- Lies between the ankle rocker of a powered leg and its carbon foot blade, and spreads the rocker's load.
- Datum: a point directly below the ankle axis, on the leg's middle; x to the heel.
- Rocker above: 47 mm wide, with square corners. It bears on three bars, x -30 to -20, -6 to 13 and 25 to 38. Its underside is hollow from x -27.5 to -3.5, 37 mm wide.
- Blade below: flat from about x -29 to 38, 56 mm wide at the heel end. Ahead of the flat it curves down with a 60 mm radius.
- Two M8 bolts pass through at x 7 and 31.
- Up to 10 mm of height is free.
- Load: 1350 N on the ball of the foot, about 125 mm ahead of the datum.
- Floor dust and sweat. 5 a year.

The rocker touches down on three separate bars, and their edges would dig into carbon fibre. A flat plate gives the blade one broad face instead. I make it 7 mm thick, 54 mm wide and 70 mm long, so it reaches past the rocker at both sides and, but for the corners, 2 mm in front, where the load is greatest as the wearer rolls onto the toes. The blade curves away under the plate's front 3 mm, by 2.8² / (2 × 60) = 0.07 mm at the edge, so that strip adds little bearing but spares the carbon a hard edge.

The front corners have a 12 mm radius and the rear ones 4 mm. The rocker's front corners stand out past the larger radius by √(10² + 8.5²) - 12 = 1.1 mm. Each loses only about 1.3 mm² of support and stays 7 mm above the blade, so the radius can stand. Under the rocker's hollow the plate carries nothing, so I open a 20 x 35 mm window there. Less 21 mm² for its rounded corners, that saves (20 × 35 - 21) × 7 × 0.0028 = 13 g at the foot, where mass is felt most. The window stays narrower than the hollow, so the rocker's sides keep their support.

It is milled from 7075-T6 and anodised. Two 9 mm holes clear the bolts.

The part in CadQuery (millimetres):

```python
"""Foot plate."""

import cadquery as cq

CLEAR = {2: 2.4, 2.5: 2.9, 3: 3.4, 4: 4.5, 5: 5.5, 6: 6.6, 8: 9}
ROCKER_FRONT = -30
ROCKER_REAR = 38
TOE_FORK = 17.5
FOOT_BOLTS = [(7, 0), (31, 0)]
FOOT_PLATE_T = 7
FOOT_PLATE_W = 54

window = (
    cq.Workplane("XY", origin=(-16, 0, 0))
    .box(20, 2 * TOE_FORK, FOOT_PLATE_T, centered=(True, True, False))
    .edges("|Z")
    .fillet(5)
)

plate = (
    cq.Workplane("XY", origin=(ROCKER_FRONT - 2, 0, 0))
    .box(ROCKER_REAR - ROCKER_FRONT + 2, FOOT_PLATE_W, FOOT_PLATE_T, centered=(False, True, False))
    .edges("|Z and <X")
    .fillet(12)
    .edges("|Z and >X")
    .fillet(4)
    .cut(window)
    .faces(">Z")
    .workplane(origin=(0, 0, 0))
    .pushPoints(FOOT_BOLTS)
    .hole(CLEAR[8])
)

result = plate
```
